Rear half of a small humanoid's left forearm and fixed finger, split at y 0. Origin: elbow shaft; x outward, y back, z up, in mm.

- Elbow: free disc, 20 across, face at y 18.75, four M3 on a 14 circle.
- Gripper servo: shaft along y at x 12, z −66, nose down and 20 degrees outward. Rear screw face at y 15.5; M2 threads 10.25 each side, 8.3 and 32.75 behind the shaft. Case 24.7 wide, from 10.1 ahead of the shaft to 35.1 behind it; two plugs and a raised cover on its rear face, up to 8.5 each side, 11.7 to 29 behind the shaft.
- Moving finger: cheek of radius 10.5 on that shaft, from y 18.75 outward.
- Front half: M3 screws at (x −7.7, z −30) and (3.9, −25.7).
- Rubber pad: back at x −10.5, z −96 to −131.5; 41 wide at the root, 28 at the tip; 2 mm pocket; screws at (y 10, z −106) and (5.5, −121.5).
- A 3.5 mm cable lies on the back, tied near z −23, with a moulded splice 6.5 wide, 13 long and 4.5 high at z −33.

A stalled grip puts 103 N on the pad's middle, shared by both halves. Yearly need: 60.

The grip force bends the fixed finger, so the layers must run along it. I print this half in PETG with its outer face on the bed. The finger's edge starts 1.25 mm above the bed at the root and rises toward the tip, so it needs support under it.

The finger blade is 3 mm thick. A 2 mm keel fills the pad's pocket and makes the root 5 mm. Half of 103 N at 17.75 mm gives 914 N·mm. On a section 18.3 wide and 5 thick that is 12 MPa.

Over the gripper servo the plate is 6.25 mm thick, with the screw heads sunk to leave 2.5 mm under them. A round recess of 11.2 mm radius lets the moving finger's cheek turn with 0.7 mm of room. At the elbow the plate thins to a 3 mm cheek.

Two bosses with holes for threaded inserts reach the plane y 0, while the rest stops 0.2 mm short, so the halves meet on the bosses. A sloping ramp with tie slots aims the cable over the elbow's screw heads.

CAD program (CadQuery, mm):

```python
"""Left forearm back."""

import math
import cadquery as cq

GRIP_OUT, FOREARM, GRIP_TILT = 12, 66, 20
SERVO_HALF, SERVO_NOSE, SERVO_TAIL, SERVO_R = 12.35, 10.1, 35.1, 2
FACE, DISC_FACE = 15.5, 18.75  # from the middle to the screw faces, and to the outside of the discs
DISC_D = 20
DISC_CIRCLE = 14
HOLE_X = 10.25
NEAR = 8.3
FAR = 32.75
STRIP_HALF = 7
FIT, EDGE, WALL, LEAD_IN = 0.3, 0.75, 2, 0.4  # room round a servo; broken edges; webs; the mouths of forks, pockets and bores
PLATE, CHEEK, CHEEK_R = 2.5, 3, 10.5  # a plate lies on a servo's case, a cheek on its disc; a disc screw ends 0.6 short of the case
CLAMP, FORK = FACE + PLATE, DISC_FACE + CHEEK
DISC_PLAY = 0.15
SEAT_R = 12.5
M2_FIT, M3_FIT = 2.1, 3.1  # drilled in a jig, so that case and disc screws act as dowels and carry the torque in shear
PRONG_TIP = 5.8
DISC_ROOM = 10.9
SEAT_L = 5
WINDOW_HALF, WINDOW_FROM, WINDOW_TO = 9, 11.3, 29.5  # over the sockets and the rear cover
CENTRE_HOLE = 7
THICK_WEB = 16.25
RUNNING_GAP = 0.7
PILOT = 1.6
INSERT_D = 4
INSERT_DEPTH = 7
BOSS_D = 8.5
LEAD_WAY = 8
SPLICE, SPLICE_SINK, BED_STEPS, TIE_STEP = (6.5, 13), 0.5, 0.05, 10  # a moulded splice, its bed, and from its middle to a tie
TIE_BAR, TIE_SLOT, TIE_DEPTH = 3, (3, 3.2), 4.2
TIE_ROOM = (14, 5)  # over a sunk seat, for the tie with its head to either side
KEEL = 2
KEEL_INSET = 3
SEAM = 0.4
FOREARM_IN, FOREARM_OUT, CUFF, CUFF_END, CUFF_FLOOR = 13.5, 15.5, 13.75, 35, 17
PALM_END, PALM_CURVE, PALM_PRONG = 96, [(-1, -96, 7), (3, -84, 12)], 14
CROSS_X, CROSS_Y = 6.2, 40.6  # in the gripper servo's frame
BLADE_T, BLADE_L, BLADE_ROOT, BLADE_TIP, BLADE_R = 3, 35.5, 20.5, 14, 12
ROOT_T = 7.5
PAD_SCREWS = [(x * s, y) for x, y in ((10, -10), (5.5, -25.5)) for s in (-1, 1)]
FRONT = "XZ"


def servo_seat(origin, gear, nose):
    return cq.Plane(origin, cq.Vector(nose).cross(cq.Vector(gear)), gear)


TILT = math.radians(GRIP_TILT)
GRIP_SEAT = servo_seat((GRIP_OUT, 0, -FOREARM), (0, -1, 0), (math.sin(TILT), 0, -math.cos(TILT)))
FIXED_PAD_SEAT = servo_seat((BLADE_T - FOREARM_IN, 0, -PALM_END), (1, 0, 0), (0, 0, 1))
CROSS_SCREWS = [(-CROSS_X, -CROSS_Y), (CROSS_X, -CROSS_Y)]
SPLICE_SEAT = servo_seat((0, FORK - 2, -33), (0, 1, 0), (0, 0, -1)).rotated((-12, 0, 0))
TIE_SEAT = cq.Plane(SPLICE_SEAT.toWorldCoords((0, -TIE_STEP)), SPLICE_SEAT.xDir, SPLICE_SEAT.zDir)
CASE_HOLES = [(x, -y) for y in (NEAR, FAR) for x in (-HOLE_X, HOLE_X)]


def rect(u0, u1, v0, v1):
    return [(u0, v0), (u1, v0), (u1, v1), (u0, v1)]


def centred(size, at=(0, 0)):
    return rect(at[0] - size[0] / 2, at[0] + size[0] / 2, at[1] - size[1] / 2, at[1] + size[1] / 2)


def both_ways(corners):
    """Half an outline and its mirror image."""
    return [*corners, *[(-u, v) for u, v in reversed(corners)]]


def round_end(before, after, r):
    """Three points on an anticlockwise arc about the origin, tangent to the lines from before and to after."""
    def touch(point, way):
        return math.atan2(point[1], point[0]) + way * math.acos(r / math.hypot(*point))

    start = touch(before, 1)
    sweep = (touch(after, -1) - start) % math.tau
    return [(r * math.cos(start + sweep * t), r * math.sin(start + sweep * t)) for t in (0, 0.5, 1)]


def polar(r, angle):
    """A point at an angle from the second axis of a sketch."""
    return -r * math.sin(math.radians(angle)), r * math.cos(math.radians(angle))


def prism(plane, corners, start, end):
    """Extrudes an outline between two heights over its plane."""
    return cq.Workplane(plane).workplane(offset=start).polyline(corners).close().extrude(end - start)


def rounds(plane, centres, d, start, end):
    """Bosses or holes between two heights over a plane."""
    return cq.Workplane(plane).workplane(offset=start).pushPoints(centres).circle(d / 2).extrude(end - start)


# the back half lies at negative heights over FRONT and GRIP_SEAT
prong = GRIP_SEAT.toWorldCoords((-PALM_PRONG, -PRONG_TIP))
a, b, c = round_end((FOREARM_OUT - 1.5, -CUFF), (-CHEEK_R, -CUFF), CHEEK_R)
half = (
    cq.Workplane(FRONT)
    .moveTo(FOREARM_OUT - 1.5, -CUFF)
    .lineTo(*a)
    .threePointArc(b, c)
    .lineTo(-CHEEK_R, -CUFF)
    .lineTo(-FOREARM_IN, -CUFF)
    .lineTo(-FOREARM_IN, -PALM_END)
    .lineTo(*PALM_CURVE[0][:2])
    .lineTo(*PALM_CURVE[1][:2])
    .lineTo(1, -66)
    .lineTo(GRIP_OUT, -FOREARM)
    .lineTo(prong.x, prong.z)
    .lineTo(FOREARM_OUT, -CUFF_END)
    .lineTo(FOREARM_OUT, -CUFF)
    .close()
    .extrude(-FORK)
)
for x, z, r in (*PALM_CURVE, (prong.x, prong.z, 1.5)):
    half = half.edges("|Y").edges(cq.selectors.NearestToPointSelector((x, FORK / 2, z))).fillet(r)
half = half.faces(">Y").edges("|Z").edges("<X or >X").chamfer(EDGE)

# the elbow's fork and the hollow palm
hollow = [
    (0, -CUFF_END - 15),
    (BLADE_T - FOREARM_IN, -FOREARM + 8),
    (BLADE_T - FOREARM_IN, -PALM_END),
    (2 * FORK, -PALM_END),
    (2 * FORK, -CUFF_END),
    (GRIP_OUT - WALL, -CUFF_END),
]
half = (
    half.cut(prism(FRONT, rect(-FORK, FORK, -CUFF, FORK), 0, -DISC_FACE))
    .cut(prism(FRONT, rect(WALL - FOREARM_IN, FOREARM_OUT - WALL, -CUFF_FLOOR, 2 * CHEEK_R), 0, -DISC_FACE))
    .cut(prism(FRONT, hollow, 0, -FACE))
    .cut(prism(FRONT, rect(BLADE_T - FOREARM_IN, FORK, -PALM_END, -FOREARM), 0, -DISC_FACE))
)

# the blade's root
root = [
    (-FOREARM_IN + 1, -PALM_END),
    (ROOT_T - FOREARM_IN, -PALM_END),
    (ROOT_T - FOREARM_IN, 6 - PALM_END),
    (BLADE_T - FOREARM_IN, 20 - PALM_END),
]
half = half.union(prism(FRONT, root, 0, -DISC_FACE))

# the fingertip, from its root down, and its keel
inset = KEEL_INSET - 1
blade = prism(FIXED_PAD_SEAT, both_ways([(BLADE_ROOT, 0), (BLADE_TIP, -BLADE_L)]), -BLADE_T, 0)
blade = blade.edges("|X").edges("<Z").fillet(BLADE_R)
keel = prism(FIXED_PAD_SEAT, both_ways([(BLADE_ROOT - inset, 0), (BLADE_TIP - inset, inset - BLADE_L)]), 0, KEEL)
keel = keel.edges("|X").edges("<Z").fillet(BLADE_R - inset)
half = half.union(blade).union(keel).cut(rounds(FIXED_PAD_SEAT, PAD_SCREWS, PILOT, -BLADE_T, KEEL))

half = half.cut(prism(FRONT, rect(-2 * FORK, 2 * FORK, -2 * PALM_END, 0), -SEAM / 2, FORK))
half = half.union(rounds(GRIP_SEAT, CROSS_SCREWS, BOSS_D - WALL, 0, -FACE))  # the halves meet here

# the pocket for the servo's case
servo_room = prism(
    GRIP_SEAT, rect(-SERVO_HALF - FIT, SERVO_HALF + FIT, -SERVO_TAIL - FIT, SERVO_NOSE + FIT), -FACE, FACE
)
half = half.cut(servo_room.edges("|Y").fillet(SERVO_R))

half = (
    half.copyWorkplane(cq.Workplane(GRIP_SEAT))
    .pushPoints(CROSS_SCREWS)
    .cskHole(INSERT_D, INSERT_D + 2 * LEAD_IN, 90, INSERT_DEPTH)
)

# room for the servo's disc and for the raised middle of that face
window = prism(GRIP_SEAT, rect(-WINDOW_HALF, WINDOW_HALF, -WINDOW_TO, -WINDOW_FROM), -FACE, -FORK)
half = (
    half.cut(rounds(GRIP_SEAT, [(0, 0)], 2 * DISC_ROOM, -FACE, -FORK))
    .cut(prism(GRIP_SEAT, rect(-STRIP_HALF - FIT, STRIP_HALF + FIT, -WINDOW_TO, 0), -FACE, -FORK))
    .cut(window.edges("|Y").fillet(0.8))
    .cut(prism(GRIP_SEAT, rect(-HOLE_X, HOLE_X, -WINDOW_FROM - 1, -NEAR), -CLAMP, -FORK))
)

# a ramp aims the trunk over the elbow's screws
half = half.cut(prism(SPLICE_SEAT, centred((LEAD_WAY, 2 * TIE_STEP)), 0, FORK))

# a sloping bed prints in steps, and lies deeper by what they stand up
bed = cq.Sketch().rect(SPLICE[0] + 2 * FIT, SPLICE[1] + 2 * FIT).vertices().fillet(1)
half = half.cut(cq.Workplane(SPLICE_SEAT).placeSketch(bed).extrude(-SPLICE_SINK - BED_STEPS))

# two slots and a passage under the bar between them, for a cable tie
half = half.cut(prism(TIE_SEAT, centred(TIE_ROOM), 0, FORK))
half = half.cut(prism(TIE_SEAT, centred((TIE_BAR + 2 * TIE_SLOT[0], TIE_SLOT[1])), -TIE_DEPTH, -PLATE))
for way in (-1, 1):
    half = half.cut(prism(TIE_SEAT, centred(TIE_SLOT, at=(way * (TIE_BAR + TIE_SLOT[0]) / 2, 0)), -PLATE, 0))

half = (
    half.cut(rounds(GRIP_SEAT, [(0, 0)], 2 * (CHEEK_R + RUNNING_GAP), -CLAMP, -FORK))
    .cut(rounds(GRIP_SEAT, CASE_HOLES, M2_FIT, -FACE, -FORK))
    .cut(rounds(GRIP_SEAT, CASE_HOLES, SEAT_L, -CLAMP, -FORK))
    # no feather edge beside the disc
    .cut(rounds(GRIP_SEAT, [(0.85 * x, 0.85 * y) for x, y in CASE_HOLES[:2]], SEAT_L - 1, -CLAMP, -FORK))
)

# a lug on the cheek that the disc's rim stops against
bore = DISC_D / 2 + DISC_PLAY
disc_seat = (
    cq.Workplane(FRONT)
    .workplane(offset=-THICK_WEB)
    .moveTo(*polar(bore, 160))
    .threePointArc(polar(bore, 180), polar(bore, 200))
    .lineTo(*polar(SEAT_R, 200))
    .threePointArc(polar(SEAT_R, 180), polar(SEAT_R, 160))
    .close()
    .extrude(THICK_WEB - DISC_FACE)
)
half = half.union(disc_seat)

# the servo disc's pattern: four fitted M3 on a 14 circle, and a way to the centre screw
disc_holes = [polar(DISC_CIRCLE / 2, 90 * k) for k in range(4)]
half = half.cut(rounds(FRONT, disc_holes, M3_FIT, -DISC_FACE, -FORK))
half = half.cut(rounds(FRONT, [(0, 0)], CENTRE_HOLE, -DISC_FACE, -FORK))

result = half
```
